The operator's screen box hangs on the front of a post and gets pushed and leaned on. Three equal brackets hold it up from below, 450 a year.

Datum is the corner where the post's flat front face meets the top of its foot plate; count forward and up. The foot plate reaches 25 mm forward. The box's underside is 117 mm up and reaches 86 mm forward. The brackets stand at the middle and 135 mm to each side. A hand control is plugged in from below, 43 mm forward and 54 mm off the middle. A plastic cover is drawn off forward, just in front of the foot, so keep low down as short as you can. Assume 300 N down on the box's front edge.

Each bracket is an upright gusset, laser-cut from 6 mm S235. Standing on edge, it leaves the hand control's plug free: the nearest bracket's face is 51 mm from the plug's axis.

It uses the whole 117 mm between foot and box, so its weld to the post is as long as it can be. If one bracket took all of the push, 300 × 86 = 26 N m on a 117 × 6 mm section is 2 MPa. Strength is no issue, and the shape can follow the space.

At the top it reaches 65 mm forward, under most of the box but hidden behind its front. The front edge drops 60 mm straight and then slopes back to 21 mm at the bottom. There it still stands on the foot plate and clears the cover. There are no holes or bends, so one blank serves all three places.

The model, in build123d:

```python
"""Screen bracket. The datum corner lies at x = 535, y = 1303; forward is -x, up is +y."""

from build123d import *

BODY_TOP = 1295
POST_X = (535, 588)
POST_FOOT_T = 8
POST_Z = BODY_TOP + POST_FOOT_T
BRACKET_T = 6
BRACKET_X = (514, 470)
SCREEN_Z = (1420, 1608)


def outline(points, mode=Mode.ADD):
    """A polygon in the open sketch, whichever way round its corners are listed."""
    turn = sum(a[0] * b[1] - a[1] * b[0] for a, b in zip(points, [*points[1:], points[0]]))
    Polygon(*(points if turn > 0 else points[::-1]), align=None, mode=mode)


low, high = BRACKET_X
with BuildPart() as bracket:
    with BuildSketch():
        outline([(low, POST_Z), (POST_X[0], POST_Z), (POST_X[0], SCREEN_Z[0]), (high, SCREEN_Z[0]), (high, SCREEN_Z[0] - 60)])
    extrude(amount=BRACKET_T)

result = bracket.part
```
